This part closes the gear case of a small robot's track drive and carries the front track wheel. Positions are from the midpoint between the two wheel axes: x to the rear, z outward from the motor's mounting face.

- Case rim at z 9.7, 27.6 mm wide with round ends centred at x ±26. Its screw bosses for 2 mm screws are at (-20, ±10.2) and (41.2, 0).
- Three 2 mm gear pins at x -15.2, -2.95 and 11.3 end at z 12.5. The gears end at z 9.4.
- The front wheel turns on a fixed 3 mm pin at x -26, knurled where this part grips it. Its hub starts at z 17.8, and its rim is hollow, about 21 mm across.
- The motor shaft ends at z 9, almost in line with that pin.
- At x 26 a gear 23.4 mm across passes through.
- A child leaning on the robot puts 25 N on the front wheel at z 20.5. A shove at the same time lets the track pull it backwards with up to 78 N.
- Left and right drives, 20,000 a year in all.

The front wheel overhangs, so this is more a bearing bracket than a lid. I mould it in glass-filled nylon as a flat 1.6 mm plate with a 7 mm boss reaching out to z 17.7. The two loads together make 82 N, or 82 × 9.2 = 754 N·mm at the plate. The bored boss has about 34 mm³ there, so it sees 22 MPa. Crossed gussets, 1.4 mm thick, stiffen its foot and stay inside the wheel's hollow rim.

The hole is 2.98 mm for a press on the 3 mm pin, and it gives nearly 8 mm of grip without the pin reaching the motor shaft.

The gear pins sit in blind seats about 3 mm deep, so they can't walk out. A 24.4 mm opening lets the rear gear through with 0.5 mm all round. Everything is symmetric about the axle line, so one mould serves left and right.

The model, in build123d:

```python
"""Gear cover."""

import math
from build123d import *

DRAFT = 0.6  # ribs and bosses, degrees; the holes are straight
SMALL_CLEAR = 2.3
SMALL_BOSS = 4.2
RIB = 1.4
HALF_BASE = 26
STAGES = ((10, 32, 0.5), (12, 37, 0.5), (12, 45, 0.5), (10, 32, 0.7))  # teeth of pinion and wheel, and their module, 118 to 1
STATIONS = [HALF_BASE - sum(m * (p + w) / 2 for p, w, m in STAGES[k:]) for k in range(len(STAGES) + 1)]
CASE_WALL, CASE_R, CASE_RIM, CASE_DEEP = 1.6, 13.8, 1.3, 9.7
GEAR_Z = 2
GEAR_LONG = 7.4
GEAR_PIN = 2
GEAR_PIN_LONG = 12
GEAR_PIN_Z = 0.5
COVER_SCREWS = ((-20, 10.2), (-20, -10.2), (41.2, 0))
AXLE_D = 3
WHEEL_HOLLOW = 10.6
IDLER_BOSS = 17.7


def stud(at, way, length, d, draft=DRAFT):
    """A boss or a core pin, d across where it starts, that widens by its draft along way."""
    plane = Plane(at, z_dir=way)
    if not draft:
        return Solid.make_cylinder(d / 2, length, plane)
    return Solid.make_cone(d / 2, d / 2 + length * math.tan(math.radians(draft)), length, plane)


UP = (0, 0, 1)
DOWN = (0, 0, -1)


def case_outline():
    with BuildSketch() as outline:
        SlotCenterToCenter(2 * HALF_BASE, 2 * CASE_R)
        with Locations(COVER_SCREWS[-1]):
            SlotCenterPoint((-1.5, 0), (0, 0), SMALL_BOSS + 0.8)
    return outline.sketch


top = CASE_DEEP + CASE_WALL
with BuildPart() as gussets:  # inside the idler's rim
    with BuildSketch(Plane.XY.offset(top)):
        with Locations((-HALF_BASE, 0)):
            Rectangle(2 * WHEEL_HOLLOW, RIB)
            Rectangle(RIB, 2 * WHEEL_HOLLOW)
    extrude(amount=IDLER_BOSS - top, taper=DRAFT)
    with Locations((-HALF_BASE, 0, top)):
        Cone(WHEEL_HOLLOW - 1, 3, IDLER_BOSS - top - 0.3, align=(Align.CENTER, Align.CENTER, Align.MIN), mode=Mode.INTERSECT)
with BuildPart() as cover:
    with BuildSketch(Plane.XY.offset(CASE_DEEP)):
        add(case_outline())
    extrude(amount=CASE_WALL)
    add([stud((x, 0, GEAR_Z + GEAR_LONG + 0.1), UP, 3.8, 4.2, -DRAFT) for x in STATIONS[1:-1]])
    add(stud((-HALF_BASE, 0, IDLER_BOSS), DOWN, IDLER_BOSS - top, 7))
    add(gussets.part)
    with BuildSketch(Plane.XY.offset(CASE_DEEP - 1)):
        with Locations((HALF_BASE, 0)):
            Circle(CASE_R - CASE_RIM - 0.3)
        with Locations(*COVER_SCREWS):
            Circle(SMALL_CLEAR / 2)
        with Locations((-HALF_BASE, 0)):
            Circle(AXLE_D / 2 - 0.01)
    extrude(amount=12, mode=Mode.SUBTRACT)
    add([stud((x, 0, GEAR_PIN_Z + GEAR_PIN_LONG + 0.05), DOWN, 4, GEAR_PIN + 0.02, 0) for x in STATIONS[1:-1]], mode=Mode.SUBTRACT)

result = cover.part
```
